The lift-off heating unit of a two-plate laboratory thermal cycler (3,000 a year) needs a floor that ties its parts together while two lid latches pull up with 300 N in all against the heat sink hung below. From the sink's centre (mm, y to the rear), parts with M4 threads sit at (±102.5, ±60) for the sink's 9 mm rails, 196 apart, (±50.5, 105 and 117) for hinge mounts, (±153.5, −125) and (±138, 174) for the housing, (±128, −90.5 and 134.5) for slide studs and (±128, −110 and 115) for the pilot pins that centre the unit. Latches at (±128, ±37) and buffers at (±98, 140) come from above with M4 screws; below are M4 lever stops at (±66.5, 134.5), an M5 lever pivot at (0, 106), a 6 mm ball plunger at (−19.5, 106) and a connector at (0, −120), wired from above, with M3 screws 104 apart.

The floor has to hold many parts in place and carry 300 N between latches and sink. It is a flat sheet of 2 mm galvanised steel, turret-punched. Each side takes 150 N over the 25.5 mm from rail screws to latch screws. If only the 152 mm beside the opening carried it, less two 4.5 mm holes, the stress would be 150 × 25.5 / (143 × 2² / 6) = 40 MPa.

The opening is 196 × 152 mm, so the sheet bears on the full width of both rails. The body is 292 mm wide, and two ears widen it to 318 mm at the front housing screws.

Two millimetres hold fewer than three turns of an M4 thread, so threads are cut in drawn collars, 3.1 to 3.3 mm long. The collars for latches and buffers point down, which leaves the top flat where the housing rests on it; those for lever and connector point up. The pilot pins' holes are 4.2 mm instead of 4.5 mm, to hold the pins closer to their places.

The part in OpenSCAD (millimetres):

```openscad
// Module plate, with its underside at z = 0. The sink's centre, from which the brief measures, is at [0, MID].

$fn = 96;
eps = 0.1;

POST_X = 128;
POSTS = [for (x = [-POST_X, POST_X], y = [245, 470]) [x, y]];
DOCK_Y = 235;
DOCK_EARS = 104;
MID = 355;
PLATE_T = 2;
OPENING = [196, 152];
HOUSING_BOSSES = [[-153.5, 230], [153.5, 230], [-138, 529], [138, 529]];
LEVER_SET = 52;
KNOB_D = 30;
PIVOT_Y = 461;
LEVER_A = 90 - LEVER_SET;
LEVER_STOP = [70, -KNOB_D / 2 - 3.5];  // in the lever's own frame
LEVER_STOPS = [for (s = [-1, 1]) [
    s * (LEVER_STOP.x * cos(LEVER_A) - LEVER_STOP.y * sin(LEVER_A)),
    PIVOT_Y + LEVER_STOP.x * sin(LEVER_A) + LEVER_STOP.y * cos(LEVER_A)
]];
CLICK_R = 19.5;
STUD_Y = 19.5;
SLIDE_STUDS = [for (p = POSTS) p + [0, STUD_Y]];
SINK = [214, 150];
RAIL = 9;
RAIL_SCREWS = [for (s = [-1, 1], y = [-60, 60]) [s * (SINK.x - RAIL) / 2, y]];
BUFFERS = [[-98, 495], [98, 495]];
LATCH_X = 117;
LATCH_SCREWS = [[11, -37], [11, 37]];
HINGE_Y = 111;
MOUNT_X = [38, 63];
MOUNT_SCREWS = [-6, 6];
SIDES = [-1, 1];

function clearance(d) = lookup(d, [[3, 3.4], [4, 4.5], [5, 5.5]]);
function collar_height(d) = d == 3 ? 1.1 : 1.3;

DOCK_SCREWS = [for (s = SIDES) [s * DOCK_EARS / 2, DOCK_Y]];
LATCH_HOLES = [for (s = SIDES, p = LATCH_SCREWS) [s * (LATCH_X + p.x), MID + p.y]];
MOUNT_HOLES = [for (s = SIDES, y = MOUNT_SCREWS)
    [s * (MOUNT_X[0] + MOUNT_X[1]) / 2, MID + HINGE_Y + y]];

module pad(size, spot) {
    translate(spot) square(size, center = true);
}

// Holes through the plate and any collar on either side of it.
module holes(d, spots) {
    reach = collar_height(d) + eps;
    for (p = spots)
        translate([p.x, p.y, -reach])
            cylinder(d = d, h = PLATE_T + 2 * reach);
}

// Bodies of the tapped collars, drawn through sheet that lies between z0 and z1.
module collars(d, z0, z1, spots) {
    end = z1 + collar_height(d) * sign(z1 - z0);
    for (p = spots)
        translate([p.x, p.y, min(z0, end)])
            cylinder(d = d + abs(z1 - z0), h = abs(end - z0));
}

difference() {
    union() {
        linear_extrude(PLATE_T)
            difference() {
                union() {
                    pad([292, 322], [0, 379]);
                    pad([318, 24], [0, 230]);
                }
                pad(OPENING, [0, MID]);
                pad([80, 16], [0, DOCK_Y]);
            }
        collars(5, 0, PLATE_T, [[0, PIVOT_Y]]);
        collars(4, 0, PLATE_T, LEVER_STOPS);
        collars(4, PLATE_T, 0, concat(LATCH_HOLES, BUFFERS));
        collars(3, 0, PLATE_T, DOCK_SCREWS);
    }
    holes(clearance(4), concat(HOUSING_BOSSES, MOUNT_HOLES, SLIDE_STUDS,
                               [for (p = RAIL_SCREWS) p + [0, MID]]));
    holes(4.2, POSTS);
    holes(6, [[-CLICK_R, PIVOT_Y]]);

    // Collar bores
    holes(5, [[0, PIVOT_Y]]);
    holes(4, concat(LEVER_STOPS, LATCH_HOLES, BUFFERS));
    holes(3, DOCK_SCREWS);
}
```
